Roll-up fabric strips screen the slots in which a robot's lift runs. The free end of each strip has to be held under the moving carriage.

- The strip is 48 mm wide and 0.5 mm thick, and its last 14 mm lies flat against the carriage's underside.
- There the carriage has two M3 threads, 28 mm apart, centred on the strip and 8 mm from the strip's bend.
- The strip's roll spring pulls lightly and all the time; the end must not pucker or tear at the screws.
- With the lift on its buffers, the roll's housing is 8 mm below the carriage. Strip, clamp and screw heads have to fit in that gap.
- Two a robot, 200 a year, in a cleanroom.

Screws alone would pull on two small holes in the fabric, so a bar spreads their grip over the whole 48 mm width.

It is 12 mm wide with the two 3.4 mm holes on its middle line. That covers the flat end of the strip from 2 mm past the bend to its edge. The corners have a 2 mm radius, so they neither cut the fabric nor catch a wiping cloth.

Thickness is a compromise between stiffness and the gap. At 3 mm the bar stays straight between and beyond the screws. With 0.5 of fabric and 1.65 for a button head the stack is about 5.2 mm, which leaves 2.8 to the housing. Laser-cut 5052 sheet resists corrosion bare, and needs no further work except deburring.

CAD program (CadQuery, mm):

```python
"""Blind clamp."""

import cadquery as cq

SIDES = (1, -1)
CLEARANCE = {3: 3.4, 4: 4.5, 5: 5.5, 6: 6.6, 8: 9}


def span(middle, size):
    return middle - size / 2, middle + size / 2


BEAM_SPACER_Y = 260
BLIND_Y = span(BEAM_SPACER_Y, 48)


result = (
    cq.Workplane("XY")
    .rect(12, BLIND_Y[1] - BLIND_Y[0])
    .extrude(3)
    .edges("|Z")
    .fillet(2)
    .pushPoints([(0, s * 14) for s in SIDES])
    .circle(CLEARANCE[3] / 2)
    .cutThruAll()
)
```
